This is the main cover of a crawler's rising camera pod: flanks, rear and rear roof. A separate hood closes the front.

Datum: pod's front line, centreline, top of the well's rim; pod raised. Points are given as back/up.

The pod sinks 30 mm through an opening 85 mm wide, its front corners cut back 5 mm over the outer 12 mm. A bulkhead stands 100 back. Roof: 57 up. The skirt must stay in the well, at most 22 down.

The hood is 59.7 wide and ends 53 back; its M3 inserts are at 40/46.5, 36/37 and 14/29 each side. A lifting yoke, 76.8 wide, has side threads at 65/37 and an M3 pillar, top at 52 up, 74 back and 20 left. A floor plate, top at 9.5 up, is held by tapping screws 24 back, 33.5 each side. Side plates 1.5 thick lie flush outside, with a front screw at 36/37.

Knocks: 180 N. 20 a year.

The shell is a thin box with bevels, bosses and an open front. At 20 a year I print it upright in PETG, in 0.2 mm layers.

It is 84 mm wide and 98 mm long, which leaves 0.5 mm at each side of the opening and 2 mm to the bulkhead. The skirt ends 21 mm below the rim, so no gap opens when the pod is up.

Roof and rear are about 2.5 mm thick; the slope between them thins to about 2 mm at its top. The flanks are 3.5 mm, because recesses for the side plates take 1.5 mm of them and 2 mm must remain. The front is cut out 60.2 mm wide, to let the hood in with a small gap.

Two posts inside take the floor's tapping screws. A boss under the roof meets the pillar. That roof screw and the two yoke screws, one in each flank, are all that hold the pod to its lift, so it comes off after three screws.

CAD program (FreeCAD, mm):

```python
"""Pod shell, raised. x runs back, y to the right and z up; the brief's datum lies at (-34, 0, 138)."""

import math
import FreeCAD as App
import Part
from FreeCAD import Vector

LEFT, RIGHT = SIDES = (-1, 1)
UP = Vector(0, 0, 1)
DOWN = Vector(0, 0, -1)
CLEARANCE = 3.4  # for M3
SINK = 2.24  # countersunk head over thread diameter, ISO 10642

WALL = 2.5
GAP = 0.3
POD_HALF, POD_ROOM, HOOD_HALF, HOOD_END, POD_LOW, POD_TOP = 42, 38.5, 30, 19, 117, 195  # its skirt stays in the well
POD_FRONT, POD_BROW, POD_REAR, POD_CHIN, POD_BLEND = -34, -13, 64, 170, 2
PANEL_T = 1.5
FLOOR_Z = (143.5, 147.5)
YOKE_Z = (172, 178)
ROOF_POST = 12
HOOD_SCREWS = [(6, 184.5), (-20, 167)]
PANEL_SCREWS = [(2, 175)]
PANEL_REAR_SCREWS = [(31, sum(YOKE_Z) / 2)]
ROOF_SPOT = (40, -20)
FLOOR_SCREWS = [(-10, s * 33.5) for s in SIDES]


def square_to(axis, at, u, v):
    """A point on the plane across an axis. Its coordinates are (y, z) or (x, z)."""
    return Vector(at, u, v) if axis == "X" else Vector(u, at, v)


def outline(axis, at, points):
    """A closed wire through corners (u, v) and rounded corners (u, v, radius)."""
    count = len(points)
    corners = [square_to(axis, at, *point[:2]) for point in points]
    runs = []
    for k, point in enumerate(points):
        corner = corners[k]
        if len(point) == 2:
            runs.append([corner])
            continue
        r = point[2]
        back = (corners[k - 1] - corner).normalize()
        ahead = (corners[(k + 1) % count] - corner).normalize()
        half = back.getAngle(ahead) / 2
        setback = r / math.tan(half)
        middle = corner + (back + ahead).normalize() * (r / math.sin(half) - r)
        runs.append([corner + back * setback, middle, corner + ahead * setback])
    edges = []
    for k, run in enumerate(runs):
        if len(run) == 3:
            edges.append(Part.Arc(*run).toShape())
        edges.append(Part.LineSegment(run[-1], runs[(k + 1) % count][0]).toShape())
    return Part.Wire(edges)


def prism(axis, start, end, points):
    way = Vector(1, 0, 0) if axis == "X" else Vector(0, 1, 0)
    return Part.Face(outline(axis, start, points)).extrude(way * (end - start))


def bore(at, along, d, depth, sink=0):
    """A hole from a point on a face."""
    hole = Part.makeCylinder(d / 2, depth, at, along)
    if sink:
        hole = hole.fuse(Part.makeCone(sink / 2, d / 2, (sink - d) / 2, at, along))
    return hole


def pod_line(inset, low):
    return [(POD_FRONT + inset, low), (POD_REAR - inset / 2, low), (POD_REAR - inset / 2, 171 - 0.3 * inset, 6), (49 - 0.3 * inset, POD_TOP - inset, 3),
            (POD_BROW + 0.47 * inset, POD_TOP - inset, 4), (POD_FRONT + inset, POD_CHIN - 0.36 * inset, 4)]


def pod_form(inset, half, low):
    """The pod with its bevelled flanks: its outside, or with an inset its room."""
    rows = [(-half, inset + 5 * (half - HOOD_HALF) / (POD_HALF - HOOD_HALF)), (-HOOD_HALF, inset)]
    rows += [(-y, more) for y, more in rows[::-1]]
    lines = [[(p[0] - inset / 2 * (p[0] > 55), *p[1:]) for p in pod_line(more, low)] for _, more in rows]
    form = Part.makeLoft([outline("Y", y, line) for (y, _), line in zip(rows, lines)], True, True)
    if not inset:
        rims = [e for e in form.Edges
                if abs(abs(e.CenterOfMass.y) - half) < 0.001 and e.CenterOfMass.z > low + 1]
        form = form.makeFillet(POD_BLEND, rims)
    return form


def pod_skin():
    # both forms run on below the skirt, which is then cut off flat
    skin = pod_form(0, POD_HALF, POD_LOW - 1).cut(pod_form(WALL, POD_ROOM, POD_LOW - 2))
    return skin.cut(Part.makeBox(200, 200, 10, Vector(-100, -100, POD_LOW - 10)))


def panel_line(more=0):
    return [(-12 - more, POD_LOW - more), (53 + more, POD_LOW - more), (53 + more, 168, 5), (44 + more, 179.5 + more, 5), (-3 - more, 179.5 + more, 4), (-12 - more, 167, 5)]


shell = pod_skin()
shell = shell.cut(Part.makeBox(HOOD_END + 0.2 + 50, 2 * (HOOD_HALF + 0.1), 200, Vector(-50, -HOOD_HALF - 0.1, 0)))

posts = []
for x, y in FLOOR_SCREWS:
    posts.append(prism("X", x - 3.5, x + 3.5, [(y * 0.91, FLOOR_Z[1]), (y * 1.17, FLOOR_Z[1]), (y * 1.17, FLOOR_Z[1] + 22), (y * 0.91, FLOOR_Z[1] + 12)]))
roof_low = YOKE_Z[1] + ROOF_POST
posts.append(Part.makeCylinder(4.5, POD_TOP - 1 - roof_low, Vector(*ROOF_SPOT, roof_low)))
for post in posts:
    shell = shell.fuse(post)
shell = shell.removeSplitter()

for s in SIDES:
    shell = shell.cut(prism("Y", s * (POD_HALF - PANEL_T), s * POD_HALF, panel_line(GAP)))

sink = round(SINK * 3, 2)
grip = POD_HALF - POD_ROOM + 0.1
holes = []
for s in SIDES:
    inward = Vector(0, -s, 0)
    for x, z in HOOD_SCREWS:
        holes.append(bore(Vector(x, s * POD_HALF, z), inward, CLEARANCE, grip, sink))
    for x, z in PANEL_SCREWS + PANEL_REAR_SCREWS:
        holes.append(bore(Vector(x, s * POD_HALF, z), inward, CLEARANCE, grip))
holes.append(bore(Vector(*ROOF_SPOT, POD_TOP), DOWN, CLEARANCE, POD_TOP - roof_low, sink))
for x, y in FLOOR_SCREWS:
    # holes in plastic, for the screw's own thread
    holes.append(bore(Vector(x, y, FLOOR_Z[1]), UP, 2.3, 10.5))
for hole in holes:
    shell = shell.cut(hole)

result = shell.removeSplitter()
Part.show(result)
```
